A pool robot's track drives its scrubbing roller through this part at the roller's end, with up to 8 N m. With z outward from the end of the roller tube, the tube has a bore of 44, four webs of 2.5 that cross on the axis and a screw port in the middle; it is 54 across its flutes, and its foam sleeve, 94 across, ends at z -21 and must not creep toward the track. The track runs from z 4 to 30 with cogs 3 high, 5.4 wide and 10.58 apart, and must turn the roller at 45 rpm from a 12-cog pulley at 60; a bearing journal with a hexagon of 13 across flats enters from z 31, where a separate flange with a spigot of 42.2 closes the end. Water and grit get everywhere, the roller must fill and drain, and 40,000 are needed a year.

From 60 to 45 rpm the 12 cogs call for 16 grooves here. Acetal suits them: it slides well in water, doesn't swell much and moulds accurately.

A spigot 26 long enters the tube, with four slots of 2.7 over its webs. At 8 N m each web bears about 98 N on some 57 mm², or 1.7 MPa on average.

The drum is 28 long, 1 mm more than the track on each side. Its flange, 70 across, keeps the track in line. A thin ring of 61 reaches back over the flutes to the sleeve's end and holds the foam off the track.

Inside the drum, spokes carry a hub with a hexagonal socket for the journal, and a 4.6 hole lets the screw through to the tube. Four holes of 7 let water in and out. Everything is drawn along the axis.

The model, in CadQuery:

```python
"""Roller pulley. z runs outward from the end of the roller tube, against which the journal's screw draws it."""

import math
import cadquery as cq

FINE_DRAFT = 0.55
ROOT_R = 1
SEAT_R = 0.5
CLEAR_D = 4.6
FOAM_END = 139
TUBE_D, TUBE_WALL, SPIGOT_L = 50, 3, 26
KEYS, KEY_W, FLOOD_R, FLOOD_D = 4, 2.5, 15, 7
TRACK_IN, TRACK_OUT = 164, 190
COG_H, COG_W, COG_FLANK = 3, 5.4, 20
ROLLER_COGS, ROLLER_DRUM_R = 16, 26.3
FLANGE_D, FLANGE_T, STEP_D = 70, 3, 61
JOURNAL_FLATS = 13


def lean(height, angle):
    """How far a drafted wall leans over that height."""
    return height * math.tan(math.radians(angle))


def turned(points):
    """A body of revolution about z from its section (r, z)."""
    return cq.Workplane("XZ").polyline(points).close().revolve(360, (0, 0, 0), (0, 1, 0))


def cog(play=0.0):
    """The section of a cog's groove, from the drum's face at the origin inward along -x."""
    root, height = 0.8, COG_H + play
    mouth = (COG_W + play) / 2 + lean(root, COG_FLANK)
    tip = mouth - lean(height + root, COG_FLANK)
    points = [(-height, -tip), (root, -mouth), (root, mouth), (-height, tip), (-height, -tip)]
    return cq.Sketch().polygon(points).vertices("<X").fillet(0.8)


DRUM_RIM = COG_H + 2.3  # from a drum's face to its bore


def drum(radius, cogs, z, length):
    """A pulley's drum with a groove for each cog; it thins away from z."""
    thin = lean(length, FINE_DRAFT)
    ring = turned([(radius - DRUM_RIM, z), (radius, z), (radius - thin, z + length), (radius - DRUM_RIM + thin, z + length)])
    grooves = (
        cq.Workplane("XY")
        .polarArray(radius, 0, 360, cogs)
        .placeSketch(cog(0.45))
        .extrude(length, taper=-FINE_DRAFT)
        .translate((0, 0, z))
    )
    return ring.cut(grooves)


def hexagon(flats, z, length, taper):
    """A six-sided spigot or socket along z, so wide across its flats at the start."""
    return (
        cq.Workplane("XY", origin=(0, 0, z))
        .workplane(invert=length < 0)
        .polygon(6, flats, circumscribed=True)
        .extrude(abs(length), taper=taper)
        .rotate((0, 0, 0), (0, 0, 1), 30)
    )


WEB_X = TRACK_IN - 1 - FLANGE_T  # inner face of a roller's inner flange
DRUM_L = TRACK_OUT - TRACK_IN + 2


def hub_root(edge):
    """Whether an edge is an inside corner between the web, the hub, its spokes and the drum's bore."""
    mid = edge.positionAt(0.5)
    if math.hypot(mid.x, mid.y) > ROLLER_DRUM_R - DRUM_RIM + 0.5:
        return False
    on_web = abs(mid.z - FLANGE_T) < 0.01
    beside_spoke = FLANGE_T < mid.z < DRUM_L - 4 and min(abs(mid.x), abs(mid.y)) < 1.1
    return on_web or beside_spoke


bore, step = TUBE_D / 2 - TUBE_WALL, WEB_X - FOAM_END

flange = cq.Workplane("XY").circle(FLANGE_D / 2).extrude(FLANGE_T).edges("%CIRCLE").chamfer(0.8)

# keeps the foam off the track
foam_step = turned([(STEP_D / 2 - 2.4, 0), (STEP_D / 2 - 2.1, -step), (STEP_D / 2 - 0.3, -step), (STEP_D / 2, 0)])
body = (
    flange.union(foam_step)
    .edges("%CIRCLE")
    .filter(lambda e: abs(e.Center().z) < 0.01 and e.radius() < STEP_D / 2 + 1)
    .fillet(ROOT_R)
)

spigot = turned([(bore - 2.7, 0), (bore - 2.4, -SPIGOT_L), (bore - 1.1, -SPIGOT_L), (bore - 0.45, 2 - SPIGOT_L), (bore - 0.2, 0)])
body = (
    body.union(spigot)
    .edges("%CIRCLE")
    .filter(lambda e: abs(e.Center().z) < 0.01 and e.radius() < bore - 1)
    .fillet(ROOT_R)
)
body = body.cut(cq.Workplane(obj=cq.Solid.makeTorus(bore - 0.25 + SEAT_R, SEAT_R + 0.1)))

keyways = (
    cq.Workplane("XY")
    .workplane(invert=True)
    .polarArray(bore - 1, 0, 360, KEYS)
    .rect(8, KEY_W + 0.2)
    .extrude(SPIGOT_L, taper=-0.6)
)
body = body.cut(keyways)

# hub for the journal, and its spokes
web = cq.Workplane("XY", origin=(0, 0, FLANGE_T))
spoke_l = 2 * ROLLER_DRUM_R - 8
body = (
    body.union(drum(ROLLER_DRUM_R, ROLLER_COGS, FLANGE_T, DRUM_L))
    .union(hexagon(JOURNAL_FLATS + 4.6, FLANGE_T, DRUM_L - 0.5, FINE_DRAFT))
    .union(web.rect(spoke_l, 2).extrude(DRUM_L - 4, taper=FINE_DRAFT))
    .union(web.rect(2, spoke_l).extrude(DRUM_L - 4, taper=FINE_DRAFT))
    .edges()
    .filter(hub_root)
    .fillet(ROOT_R)
)

socket = hexagon(JOURNAL_FLATS + 0.1, FLANGE_T + DRUM_L, -DRUM_L, FINE_DRAFT).edges("not >Z").fillet(SEAT_R)
lead_in = hexagon(JOURNAL_FLATS + 2.1, FLANGE_T + DRUM_L, -1.2, 45)

# Water fills and leaves a roller through them.
flood_holes = (
    cq.Workplane("XY", origin=(0, 0, -ROOT_R))
    .polarArray(FLOOD_R, 180 / KEYS, 360, KEYS)
    .circle(FLOOD_D / 2)
    .extrude(FLANGE_T + 2 * ROOT_R)
)
screw_hole = cq.Workplane("XY").circle(CLEAR_D / 2).extrude(FLANGE_T)

result = body.cut(socket).cut(lead_in).cut(flood_holes).cut(screw_hole)
```
